Eight of these hold the two die-cast aluminium caps of an air cylinder to its barrel, and each must also offer the machine builder an M6 thread in the same spot, for screws that reach 16 mm below the cap's face. From that face down there is a 10.5 well, 22.5 deep, then a 6.4 hole through the last 4.5 of cap. The aluminium barrel follows, with 8 mm of clearance hole and then M6 thread to a depth of 24.

Nothing may stand above the face. Air at 10 bar pulls with about 350 N on each, in pulses, and the cap's metal yields at about 160 MPa. That makes 160,000 a year.

At 160,000 a year this is a cold-headed part: 23MnB4, thread rolled, head drilled and tapped, then hardened to class 8.8 and zinc plated.

The head is 9.8 x 22, so it fills the well and ends 0.5 below the face. A 6.1 hexagon, 3.5 deep, takes a 6 mm key and just clears the M6 thread that starts at its floor. That thread runs from 4 to 18.5 below the face.

The 26 mm shank passes 4.5 of cap and 8 of clearance and still engages 13.5 of aluminium thread. The 12.5 of free length lets it stretch. At 5 N·m it pulls about 4.2 kN, well above 350 N. On the 43 mm² under the head that is 96 MPa, which the cap bears, though without much to spare.

The model, in CadQuery:

```python
"""Cap screw: z = 0 is the head's underside, on the well's floor; z runs up towards the cap's face, which lies at 22.5."""

import cadquery as cq
from math import cos, radians, sin, tan

SCREW_D, SCREW_PITCH, SCREW_L, SCREW_NECK_L, SCREW_POINT = 6, 1, 26, 10, 0.8  # the shank
SCREW_CORE_D, SCREW_BLANK_D = SCREW_D - SCREW_PITCH, SCREW_D - 0.65 * SCREW_PITCH
HEAD_D, HEAD_L, HEAD_CHAMFER, SOCKET_AF, SOCKET_L = 9.8, 22, 0.4, 6.1, 3.5  # for a 6 mm key
HEAD_TAP_L, HEAD_DRILL_L = 18, 19.5  # the M6 of ISO 15552 runs from the socket's floor, at full form to 16 under the cap's face
DRILL_POINT = 118


def section(*points):
    """Half the section of a round piece, from (diameter, z) points."""
    return cq.Workplane("XZ").polyline([(d / 2, z) for d, z in points]).close()


def drilling(d, z, depth):
    """Half the section of a blind hole with its point; a negative depth goes down."""
    point = d / 2 / tan(radians(DRILL_POINT / 2)) * depth / abs(depth)
    return section((0, z), (d, z), (d, z + depth), (0, z + depth + point))


shank = section((0, 0), (SCREW_BLANK_D, 0), (SCREW_BLANK_D, -SCREW_NECK_L), (SCREW_D, -SCREW_NECK_L),
                (SCREW_D, SCREW_POINT - SCREW_L), (SCREW_D - 2 * SCREW_POINT, -SCREW_L),
                (0, -SCREW_L)).revolve(360, (0, 0), (0, 1))

top = cq.Workplane("XY", origin=(0, 0, HEAD_L))
socket_r = SOCKET_AF / 2 / cos(radians(30))  # to a corner
socket = (
    top.polyline([(socket_r * cos(radians(a)), socket_r * sin(radians(a))) for a in range(0, 360, 60)])
    .close()
    .extrude(-SOCKET_L, combine=False)
)
tap = top.circle(SCREW_D / 2).extrude(-HEAD_TAP_L, combine=False)

screw = (
    cq.Workplane("XY")
    .circle(HEAD_D / 2)
    .extrude(HEAD_L)
    .faces(">Z").edges().chamfer(HEAD_CHAMFER)
    .union(shank)
    .cut(socket)
    .cut(drilling(SCREW_CORE_D, HEAD_L, -HEAD_DRILL_L).revolve(360, (0, 0), (0, 1)))
    .cut(tap)
)

result = screw
```
